- Guides two ball carriages along a small machine's axis. It is screwed to a flat bed.
- Datum: z from the bed, y from the rail's middle, x from mid-length.
- Trade size, fixed: 150 long, 9 wide, 6.5 mm high.
- Eight M3 socket screws hold it down, at 20 mm pitch and 5 mm from each end. Their heads, 5.5 mm across and 3 mm high, must lie below the top.
- On each side runs a row of 1.588 mm balls, centred at y ±4.75, z 4.2. They press at 45 degrees, upward and downward, with 0.001 mm of play at each contact.
- A 0.35 mm wire travels with each row at y ±3.65, z 4.2. It must not touch the rail.
- Worst load: 2,550 N from one carriage, or 164 N a ball.
- Carriages are slid on and off at both ends.
- Dust and light oil. 100,000 a year.

Balls at 164 N need a hard track, and 15 km of rail a year suits a drawn profile of hardened shaft steel with its raceways induction hardened as a long bar. It is then sawn, drilled and ground.

Each raceway is a gothic arch of two 0.86 mm arcs, 0.54 of the ball's diameter, so one groove takes load both ways. A slot 0.7 mm wide, 1.15 mm deep from the rail's side, clears the wire by 0.125 mm at the bottom.

Counterbores 6 mm wide and 3.5 mm deep sink the screw heads by 0.5 mm. They leave only 0.35 mm of wall beside the slot, which is why the holes come after hardening: quenching could crack it.

At both ends, cones of 2.4 mm at the raceway and 1.2 mm at the slot lead a carriage on. The outer edges have 0.3 mm chamfers.

CAD program (CadQuery, mm):

```python
"""Rail."""

from math import cos, radians, sqrt
import cadquery as cq

RAIL_L, RAIL_W, RAIL_H = 150, 9, 6.5
RAIL_HOLES, RAIL_PITCH, RAIL_HOLE_D = 8, 20, 3.5
CBORE_D, CBORE_DEPTH, CBORE_CSK, RAIL_HOLE_CSK = 6, 3.5, 6.5, 4
RELIEF_W, RELIEF_Y = 0.7, 3.35  # slot that clears the retaining wire
MOUTH_D, RELIEF_MOUTH_D = 2.4, 1.2  # cones that lead a carriage into the ends of raceway and slot
CHAMFER = 0.3
BALL_D = 1.588  # 1/16 inch
RACE_Y, RACE_Z = 4.75, 4.2  # centre of the loaded balls
ARCH_R, CONTACT_ANGLE = 0.86, 45  # gothic arch of 0.54 ball diameters
RACE_PLAY = 0.001  # at each of a ball's four contacts, set by the grade of ball
ARCH_SHIFT = (ARCH_R - BALL_D / 2 - RACE_PLAY) * cos(radians(CONTACT_ANGLE))
MOUTHS = (RACE_Y, MOUTH_D), (RELIEF_Y + RELIEF_W / 2, RELIEF_MOUTH_D)  # place and size of the rail's lead-ins
DRILL_POINT = 140


def both_sides(y, z):
    return [(y, z), (-y, z)]


def raceway():
    """The gothic arch on the +y side, along the whole rail."""
    y = RACE_Y + ARCH_SHIFT
    half_width = sqrt(ARCH_R**2 - ARCH_SHIFT**2)
    half_height = ARCH_R - ARCH_SHIFT
    return (
        cq.Workplane("YZ")
        .moveTo(y - half_width, RACE_Z)
        .threePointArc((y, RACE_Z + half_height), (y + half_width, RACE_Z))
        .threePointArc((y, RACE_Z - half_height), (y - half_width, RACE_Z))
        .close()
        .extrude(RAIL_L / 2, both=True)
    )


def relief_slots():
    return (
        cq.Workplane("YZ")
        .pushPoints(both_sides(RACE_Y, RACE_Z))
        .slot2D(2 * (RACE_Y - RELIEF_Y), RELIEF_W)
        .extrude(RAIL_L / 2, both=True)
    )


def spot(d):
    """A countersink of 90 degrees down from z = 0."""
    return cq.Solid.makeCone(d / 2, 0, d / 2, cq.Vector(0, 0, 0), cq.Vector(0, 0, -1))


rail = (
    cq.Workplane("XY")
    .box(RAIL_L, RAIL_W, RAIL_H, centered=(True, True, False))
    .edges("|X")
    .chamfer(CHAMFER)
    .faces("<X or >X")
    .edges()
    .chamfer(CHAMFER)
)

arch = raceway()
rail = rail.cut(arch).cut(arch.mirror("XZ")).cut(relief_slots())

for y, d in MOUTHS:
    cone = spot(d)
    spots = (
        cq.Workplane("YZ", origin=(RAIL_L / 2, 0, 0))
        .pushPoints(both_sides(y, RACE_Z))
        .eachpoint(lambda loc: cone.moved(loc), True)
    )
    rail = rail.cut(spots).cut(spots.mirror("YZ"))

rail = (
    rail.copyWorkplane(cq.Workplane("XY", origin=(0, 0, RAIL_H)))
    .rarray(RAIL_PITCH, 1, RAIL_HOLES, 1)
    .cskHole(CBORE_D, CBORE_CSK, 90, depth=CBORE_DEPTH)
    .copyWorkplane(cq.Workplane("XY", origin=(0, 0, RAIL_H - CBORE_DEPTH)))
    .rarray(RAIL_PITCH, 1, RAIL_HOLES, 1)
    .cskHole(RAIL_HOLE_D, RAIL_HOLE_CSK, DRILL_POINT)
)

result = rail
```
